- Passes one signal or supply line across a parting joint: 3 A, up to 50 V.
- Datum: front face of the plastic block that holds it, z = 0. The block is 3 mm thick and split at z −1.5.
- Bore through the block 1.7 mm; at the split it widens to 2.2 mm from z −1.8 to −1.2.
- A gold-plated spring pin, 0.85 mm wide with a round tip, presses on its front with about 1 N. They should meet at z +0.4.
- A 0.25 mm² core is soldered on behind the block, where up to 3 mm is free.
- Neighbouring contacts stand 2.7 mm away.
- It must be replaceable, and lasts 100,000 touches in dry indoor air.
- 8,000 a year.

Free-cutting brass C360 carries the current, solders well and turns cleanly from wire in one chucking. Nickel and gold plating keeps the light 1 N touch from failing through tarnish.

The body is 1.6 mm thick, with 0.1 mm of play in its bore. A collar, 2.1 mm wide and 0.5 mm thick, is shut into the 0.6 mm recess at the split. It holds the contact both ways without glue or a press fit, so the contact comes out when the block is opened.

The front ends in a shallow dome that peaks at z +0.4. The spring pin therefore touches near the middle, and dust has no hollow to settle in. Behind the block, a tail 1 mm thick and 2 mm long takes the core. At 3 A it carries 3 / 0.785 = 3.8 A/mm².

The part in OpenSCAD (millimetres):

```openscad
// Contact.

$fn = 96;

INSERT_T = 1.5;  // two inserts, back to back, shut in the contacts' collars
BLOCK_T = 2 * INSERT_T;
TOOL_INSERT_Z = -0.4;
CONTACT_D = 1.6;
CONTACT_RIM = 0.15;
COLLAR_D = 2.1;
COLLAR_T = 0.5;
COLLAR_SEAT = 0.3;
TAIL_D = 1;
TAIL_L = 2;
COLLAR_Z = -INSERT_T - COLLAR_SEAT;

// Solder tail, body and collar, as [radius, z] corners from the tail's end.
contact_shank = [
    [0, -BLOCK_T - TAIL_L],
    [TAIL_D / 2, -BLOCK_T - TAIL_L],
    [TAIL_D / 2, -BLOCK_T],
    [CONTACT_D / 2, -BLOCK_T],
    [CONTACT_D / 2, COLLAR_Z],
    [COLLAR_D / 2, COLLAR_Z],
    [COLLAR_D / 2, COLLAR_Z + COLLAR_T],
    [CONTACT_D / 2, COLLAR_Z + COLLAR_T]
];

head = CONTACT_D / 2;
top = -TOOL_INSERT_Z;
dome = (pow(head, 2) + pow(top - CONTACT_RIM, 2)) / (2 * (top - CONTACT_RIM));
dome_angle = asin(head / dome);
dome_steps = 16;

module contact() {
    rotate_extrude()
        polygon(concat(
            contact_shank,
            [[head, CONTACT_RIM]],
            [for (i = [1 : dome_steps - 1])
                let (a = dome_angle * (1 - i / dome_steps))
                [dome * sin(a), top - dome + dome * cos(a)]],
            [[0, top]]
        ));
}

contact();
```
